Weather cover for an upright gearmotor on the moving carriage of a field camera gantry. Datum: the gearbox's output axis, and the plate face it bolts to.

- Gearbox: 60 mm wide, reaching 88 mm forward of the plate and 30 below the axis. The motor stands on it, and its plug ends 205 above the axis. The 8 mm lead bends over at 245, comes down on the left, and leaves leftward at height 100, 83 forward, through a grommet for a 25 mm hole.
- Plate: from 101 left to 60 right, 58 below to 60 above. M4 threads 94 left and 53 right, at heights -37 and +19. The plate's own four M5 cap screws stand 58 left and 34.7 right, at heights -46 and +46, with heads 8.5 wide and 5 high; the plate can shift 0.6 on them.
- A 4 mm shelf, underside at +43, will be welded to your front and left side. It carries a cable chain's end, about 20 N.
- A separate sheet closes roof and back.

The carriage moves at 100 mm/s. Yearly need: 30.

Front and both sides come from one 1.5 mm DC01 blank, so their corners have no seam. Folded, it is 123 mm wide (161 over the ears), 123 deep and 392 high, from 58 below the axis to 334 above, which clears the lead's bend.

The width is off centre. On the right, the side passes the gearbox by 9.5 mm, but the heads of the plate's screws by only 0.5. The plate's shift can use that up, so the cover is pressed to the right, by the 0.25 mm of play in its holes, while its screws are tightened. On the left there is 50 mm, where the lead comes down to its 25 mm hole.

Each side has an ear bent outward at its rear edge. The ears lie flat on the plate and take two M4 screws each from the front, so the cover comes off with the drive in place, once its lead is unplugged and the cable chain unscrewed from the shelf. As drawn, the plug can't be reached: the sheet over roof and back is welded in, and the cover would have to rise 263 mm to bare the plug. The lead would then need some 180 mm to its hole and 310 on to the chain, but has only 360, and the chain's other leads are too short to let its end follow all the way. So that sheet must be screwed on instead. With it off, the plug is in reach from above, 129 mm below the rim. The ears are 87 mm high and stop 8 mm under the shelf, which leaves room to weld it. The bottom stays open, and water that gets in runs out. The bends stiffen the sheet enough for the shelf's 20 N.

The part in build123d (millimetres):

```python
"""Lift cover. The origin is the carriage's centre: the gearbox's output axis lies at x = 13, z = 180, and the plate's face at y = 38. Left is -x, forward is -y, up is +z."""

from collections import namedtuple
from build123d import *

X = Vector(1, 0, 0)
Y = Vector(0, 1, 0)
CUT = Mode.SUBTRACT
BOTH = (-1, 1)
SHEET = 1.5  # thickness
PLATE = 10
CAR_W = 96
LIFT_FACE_Y = CAR_W / 2 - PLATE
LIFT_COVER_X, LIFT_COVER_FRONT, LIFT_COVER_Z, LIFT_COVER_EAR = (-69, 54), -85, (122, 514), 19
SHELF_Z = 227


def frame(origin, z, x=None):
    """A place whose z points along z."""
    return Location(Plane(origin=origin, z_dir=z, x_dir=x or (X if abs(Vector(z).X) < 0.9 else Y)))


Screws = namedtuple("Screws", "kind d length grip seats")
BUTTON = "ISO7380"
SUNK = "ISO10642"
CLEARANCE = {3: 3.4, 4: 4.5, 5: 5.5, 6: 6.6, 8: 9, 10: 11}
COUNTERBORE = {4: 7.5, 5: 9.5, 6: 11}


def facing(way, points, along=None):
    return [frame(p, way, along) for p in points]


LIFT_COVER_SCREWS = Screws(BUTTON, 4, 10, SHEET, facing(-Y, [(x + s * 12, LIFT_FACE_Y - SHEET, z) for s, x in zip(BOTH, LIFT_COVER_X) for z in (143, 199)]))
LIFT_GROMMET, GROMMET_HOLE = frame((LIFT_COVER_X[0], -45, 280), -X), 25  # the motor's plug passes


def block(x, y, z, mode=Mode.ADD):
    with Locations((sum(x) / 2, sum(y) / 2, sum(z) / 2)):
        Box(abs(x[1] - x[0]), abs(y[1] - y[0]), abs(z[1] - z[0]), mode=mode)


def rounds(places, d, z0, z1, mode=Mode.ADD):
    """A cylinder from z0 to z1 at each place."""
    with Locations(*[place * Pos(0, 0, (z0 + z1) / 2) for place in places]):
        Cylinder(d / 2, abs(z1 - z0), mode=mode)


def clear(screws, sunk=0, through=None):
    """Clearance holes through the clamped piece, with their countersinks, or counterbores sunk deep."""
    rounds(screws.seats, CLEARANCE[screws.d], 0.5, -(through or screws.grip) - 0.5, CUT)
    if sunk:
        rounds(screws.seats, COUNTERBORE[screws.d], 0, sunk, CUT)
    if screws.kind == SUNK:
        with Locations(*screws.seats):
            Cone(0, 1.13 * screws.d, 1.13 * screws.d, align=(Align.CENTER, Align.CENTER, Align.MAX), mode=CUT)


def flange(a, b, back, up, height, t=SHEET):
    """A right-angle bend (inside radius t) on the outer corner line a-b, and its flange, height high. The parent sheet runs toward back and ends 2 t short of the corner."""
    a, b, r = Vector(a), Vector(b), 2 * t
    plane = Plane(origin=a, x_dir=back, z_dir=back.cross(up))
    with BuildSketch(plane) as section:
        with BuildLine():
            RadiusArc((r, 0), (0, r), r)
            Polyline((0, r), (0, height), (t, height), (t, r))
            RadiusArc((t, r), (r, t), -t)
            Line((r, t), (r, 0))
        make_face()
    extrude(section.sketch, amount=(b - a).length, dir=(b - a).normalized())


(x0, x1), front, tall, r = LIFT_COVER_X, LIFT_COVER_FRONT, LIFT_COVER_Z, 2 * SHEET
with BuildPart() as cover:
    block((x0 + r, x1 - r), (front, front + SHEET), tall)
    for s, x in zip(BOTH, LIFT_COVER_X):
        flange(*[(x, front, z) for z in tall], -s * X, Y, LIFT_FACE_Y - r - front)
        flange(*[(x - s * SHEET, LIFT_FACE_Y, z) for z in (tall[0] + 6, SHELF_Z - 12)], -Y, s * X, LIFT_COVER_EAR + SHEET)
    clear(LIFT_COVER_SCREWS)
    rounds([LIFT_GROMMET], GROMMET_HOLE, 0, -SHEET, CUT)

result = cover.part
```
